This gear turns the crank shaft of a walking toy. The shaft is a steel hexagon, 2.0 mm across flats. With x measured leftwards from the mid-plane, the driving gear lies from −2.2 to 0: 24 teeth, module 0.5, 20 degrees, unshifted, at 12.5 mm centres. Beside it, from −3.5 to −2.2, the same part carries a wheel 19 mm across, which comes within 3.0 mm of our shaft's axis. That part floats 0.2 mm either way. To the left, the lower shell's lid has an edge at x 1.2, 6.0 mm from our shaft's axis.

On the shaft, the crank journals end at x ±5.4 and float 0.2 mm either way with it; nothing else stops our gear sliding. It must stay in mesh. At stall it passes about 21.7 mN m, ignoring losses. It runs dry at 83 rpm. A child pushes it onto the shaft. Yearly need: 200,000.

Centres of 12.5 mm at module 0.5 leave 26 teeth. I set the 2.4 mm face from x −1.2 to 1.2: it overlaps the driver by 1.2 mm and stays 1.0 mm from the big wheel. With all end float taken up, 0.6 mm of overlap is left. At 21.7 / 6.5 = 3.3 N, the teeth then see about 32 MPa, about half of what acetal carries.

The face is that wide because the gear can go in turned end for end, and a child will sometimes do that. A 1.6 mm face from x −1.2 to 0.4 is enough the right way round, but turned it lies from x −0.4 to 1.2 and overlaps the driver by only 0.4 mm, less than the 0.6 mm of end float. Only the lid's edge, on which the teeth then rub, keeps it in mesh, by as little as 0.2 mm. At stall that means about 96 MPa, more than acetal carries. The 2.4 mm face is the same either way round.

It needs one change next door. With its float the face reaches x 1.6, and its teeth stand 7.0 mm from the axis, so they would foul the lid's edge. I ask the lower shell's designer to move that edge from x 1.2 to 2.0, which leaves 0.4 mm. The model below doesn't include the lid.

Sliding is stopped by the gear itself. Its hub runs to x ±5.2, so each end has 0.2 mm before it meets a journal, and no collars are needed. The hub is 4.6 mm across, which leaves 0.7 mm to the passing wheel.

The hexagon carries the torque. It fits closely, 2.05 mm across flats, for only 2.9 mm, and three small crush ribs there take up the play. From there the bore is eased to both ends, which lets the moulding pins draw and the shaft slide in easily. A round lead-in at one end helps the child find the hole.

The part in CadQuery (millimetres):

```python
"""Crank gear. Keyed by the hexagon, and kept in mesh by the crank journals at both ends of its hub.

z runs leftwards along the shaft, as x does in the brief; z = 0 is the right side of the toothed face, at x = -1.2.
"""

import math
import cadquery as cq

DRAFT, FINE_DRAFT = 1.0, 0.6
RIB_PRESS = 0.2
RIB_ROOT, RIB_HEIGHT, RIB_GRIP = 0.5, 0.35, 2.0
SLIP = 0.05                 # play of pegs, tabs and shafts in the seats that only locate or key them
PLAY = 0.2                  # play of the shaft at the mouths of the eased bore, across flats
LEAD_IN = 0.3
GRIP = 2.9                  # length of a pressed seat that has no draft
CRANK_MODULE = 0.5
PRESSURE_ANGLE = 20
CRANK_FORM = (CRANK_MODULE, 0, 1.0, 1.25, 0.06)
CRANK_TEETH = 26
CRANK_GEAR_W, CRANK_GEAR_FACE, CRANK_GEAR_HUB_D, CRANK_GEAR_HUB = -1.2, 2.4, 4.6, 10.4      # the face is centred on the hub, so that the gear meshes either way round
GEAR_RIM, GEAR_DISH = 1.1, 0.2
HEX_AF = 2.0


def polar(radius, degrees):
    return radius * math.cos(math.radians(degrees)), radius * math.sin(math.radians(degrees))


def plane_at(z):
    return cq.Workplane("XY", origin=(0, 0, z))


def seat(d, mouth, floor, lead_in=LEAD_IN):
    """The room of a round seat: d at its floor, with a lead-in at its mouth."""
    way = 1 if floor > mouth else -1
    r = d / 2
    return (
        cq.Workplane("XZ")
        .polyline([(0, mouth), (r + lead_in, mouth), (r, mouth + way * lead_in), (r, floor), (0, floor)])
        .close()
        .revolve(360, (0, 0), (0, 1))
    )


def crush_ribs(d, start, floor, first=90, press=RIB_PRESS):
    """Three slim ribs in a seat, ramped at their start, which a pin of size d crushes."""
    r = (d - press) / 2
    tip, root = r - 0.02, r - 0.02 + RIB_HEIGHT
    half_root = RIB_ROOT / 2
    half_tip = half_root - RIB_HEIGHT / math.tan(math.radians(60))
    rib = (
        plane_at(start)
        .polyline([(tip, -half_tip), (root, -half_root), (root, half_root), (tip, half_tip)])
        .close()
        .extrude(floor - start)
        .cut(seat(2 * r, start, floor))
    )
    return [rib.rotate((0, 0, 0), (0, 0, 1), first + 120 * k) for k in range(3)]


def toothed(teeth, form):
    """An involute spur gear's outline, with a tooth on +x."""
    module, shift, addendum, dedendum, thinning = form
    pitch_r, angle = module * teeth / 2, math.radians(PRESSURE_ANGLE)
    base_r, tip_r, root_r = pitch_r * math.cos(angle), pitch_r + module * addendum, pitch_r - module * dedendum
    thickness = module * (math.pi / 2 + 2 * shift * math.tan(angle)) - thinning

    def half(radius):
        roll = math.acos(min(base_r / radius, 1))
        return math.degrees(thickness / 2 / pitch_r + math.tan(angle) - angle - math.tan(roll) + roll)

    def at(k, radius, side):
        return polar(radius, k * 360 / teeth + side * half(radius))

    foot_r = base_r         # the flanks run on radially from the base circle to the root
    middle_r = (foot_r + tip_r) / 2
    outline = cq.Workplane("XY").moveTo(*at(0, root_r, -1))
    for k in range(teeth):
        outline = (
            outline
            .lineTo(*at(k, foot_r, -1))
            .threePointArc(at(k, middle_r, -1), at(k, tip_r, -1))
            .lineTo(*at(k, tip_r, 1))
            .threePointArc(at(k, middle_r, 1), at(k, foot_r, 1))
            .lineTo(*at(k, root_r, 1))
        )
        if k < teeth - 1:
            outline = outline.lineTo(*at(k + 1, root_r, -1))
    return outline.close()


def hexagon(across_flats, z):
    return plane_at(z).polygon(6, 2 * across_flats / math.sqrt(3))


def dish(teeth, form, hub_d, face, floor):
    """The dish between a dark wheel's hub and its rim."""
    module, _, _, dedendum, _ = form
    rim_d = module * (teeth - 2 * dedendum) - 2 * GEAR_RIM
    return plane_at(face).circle(rim_d / 2).circle(hub_d / 2).extrude(floor - face)


right, left = (side * CRANK_GEAR_HUB / 2 - CRANK_GEAR_W for side in (-1, 1))

gear = toothed(CRANK_TEETH, CRANK_FORM).extrude(CRANK_GEAR_FACE)
for base, top in ((CRANK_GEAR_FACE, left), (0, right)):
    gear = gear.union(plane_at(base).circle(CRANK_GEAR_HUB_D / 2).extrude(top - base, taper=DRAFT))
gear = gear.cut(dish(CRANK_TEETH, CRANK_FORM, CRANK_GEAR_HUB_D + 1, 0, GEAR_DISH))

gear = gear.cut(hexagon(HEX_AF + SLIP, 0).extrude(GRIP))
for mouth, floor in ((right, 0), (left, GRIP)):     # the bore is eased towards both ends
    gear = gear.cut(hexagon(HEX_AF + PLAY, mouth).extrude(floor - mouth, taper=FINE_DRAFT))

for rib in crush_ribs(HEX_AF, GRIP - RIB_GRIP, GRIP):
    gear = gear.union(rib)
gear = gear.cut(seat(HEX_AF - 0.3, right, right + 1, 0.5))

result = gear
```
